Between a motor and a hollow reducer in a robot's base we need the larger gear of a 2.25:1 spur pair.

The pinion is given: module 1, 36 teeth, 20° pressure angle, on a centre distance of 58.5 mm. Take the reducer's input end as z = 0, facing down. That end is 54 mm across, with six M4 threads on a 44 mm circle and a 32 mm bore. The pinion's teeth span z = −12 to +4. A 30 mm tube passes through the middle of everything, and cables run inside it.

The gear turns in a grease pan of 46 mm radius whose floor is 16 mm below the input's end. The motor peaks at 7.2 N m and runs at 3,000 rpm, reversing often. Yearly quantity: 400.

The ratio gives 36 × 2.25 = 81 teeth. Over the tips the gear is 83 mm, so it runs 4.5 mm clear of the pan's wall.

At the motor's peak it carries 7.2 × 2.25 = 16 N m, which is 16 / 0.0405 = 400 N at the teeth. With a 12 mm face, the bending stress is about 400 / (12 × 1 × 0.43) = 78 MPa. That is low, so wear under constant reversing decides the material: 42CrMo4, hobbed soft, then induction-hardened at the teeth.

A recess 54 mm across and 2 mm deep centres the gear on the reducer's input. It is ground last, after hardening, so that it runs true to the teeth. The gear then spans z = −10 to +2, inside the pinion's width with 2 mm over at each end. Six 4.5 mm holes pass the screws. Their 4 mm heads end 2 mm above the pan's floor. The 32 mm bore matches the reducer's.

The part in build123d (millimetres):

```python
"""J1 wheel. Here z = 0 is its lower face, 10 mm below the reducer's input end; z points up."""

import math
from build123d import *

LEAD_IN = 0.5
CLEARANCE = {3: 3.4, 4: 4.5, 5: 5.5, 6: 6.6, 8: 9, 10: 11, 12: 14}
POINT = 140  # carbide drills
R1 = dict(flange=170, thick=28, pcd=148, screw=8, body=146, out=124, high=55, out_pcd=96, out_n=8, out_screw=8, dowel=8, bore=32, input=54, input_pcd=44, input_low=7)
INPUT_N = 6  # screws in the reducer's input end
MODULE = 1
WHEEL_TEETH = 81
BACKLASH = 0.06


def lift(places, z):
    return [p * Pos(0, 0, z) for p in places] if isinstance(places, list) else places * Pos(0, 0, z)


def flip(places, z=0):
    return [flip(p, z) for p in places] if isinstance(places, list) else places * Pos(0, 0, z) * Rot(180, 0, 0)


def ring(at, pcd, n, start=0):
    return [at * Rot(0, 0, start + 360 * k / n) * Pos(pcd / 2, 0, 0) for k in range(n)]


HERE = Location()
FEATURES = []


def spun(profile, at=HERE):
    """A body of revolution about z from (r, z) corners; a third number rounds that corner."""
    with BuildPart() as part:
        with BuildSketch(Plane.XZ) as half:
            Polygon(*[p[:2] for p in profile], align=None)
            for p in profile:
                if len(p) > 2:
                    fillet(half.vertices().sort_by_distance((p[0], p[1], 0))[0], p[2])
        revolve(axis=Axis.Z)
    return at * part.part


def slab(shape, at, z0, z1, taper=0):
    """A flat outline drawn out from z0 to z1, with draft."""
    with BuildPart() as part:
        extrude(shape.faces(), amount=abs(z1 - z0), taper=taper)
        if part.part.center().Z * (z1 - z0) < 0:
            mirror(about=Plane.XY, mode=Mode.REPLACE)
    return lift(at, z0) * part.part


def cut(kind, places, tool, **sizes):
    places = places if isinstance(places, list) else [places]
    add([p * tool for p in places], mode=Mode.SUBTRACT)
    FEATURES.append(dict(kind=kind, places=places, **sizes))


def point(d):
    return d / 2 / math.tan(math.radians(POINT / 2))


def drilled(places, d, depth, above=0):
    cut("drill", places, spun([(0, above), (d / 2, above), (d / 2, -depth), (0, -depth - point(d))]), d=d, depth=depth, above=above)


def gear_outline(teeth):
    pitch = MODULE * teeth / 2
    base, tip, root = pitch * math.cos(math.radians(20)), pitch + MODULE, pitch - 1.25 * MODULE
    roll = lambda r: math.sqrt(max(r * r / base**2 - 1, 0)) - math.acos(min(base / r, 1))
    half = lambda r: (math.pi * MODULE / 2 - BACKLASH) / (2 * pitch) + roll(pitch) - roll(r)
    polar = lambda r, a: (r * math.cos(a), r * math.sin(a))
    radii, step, edges = (root, (root + tip) / 2, tip), 2 * math.pi / teeth, []
    for k in range(teeth):
        up, down = [polar(r, k * step - half(r)) for r in radii], [polar(r, k * step + half(r)) for r in radii[::-1]]
        edges += [Edge.make_three_point_arc(*up), Edge.make_line(up[-1], down[0]), Edge.make_three_point_arc(*down), Edge.make_line(down[-1], polar(root, (k + 1) * step - half(root)))]
    return Face(Wire(edges))


WHEEL_FACE = 12


def wheel_profile():
    bore, recess, tip = R1["bore"] / 2, R1["input"] / 2, MODULE * (WHEEL_TEETH + 2) / 2
    return [(bore, 0), (tip - 0.6, 0), (tip, 0.6), (tip, WHEEL_FACE), (recess + LEAD_IN, WHEEL_FACE), (recess, WHEEL_FACE - LEAD_IN), (recess, WHEEL_FACE - 2), (bore, WHEEL_FACE - 2)]


WHEEL_HOLES = ring(flip(HERE), R1["input_pcd"], INPUT_N)

with BuildPart() as wheel:
    add(spun(wheel_profile()))
    add(slab(gear_outline(WHEEL_TEETH), HERE, -1, 20), mode=Mode.INTERSECT)
    drilled(WHEEL_HOLES, CLEARANCE[4], WHEEL_FACE - 1)

result = wheel.part
```
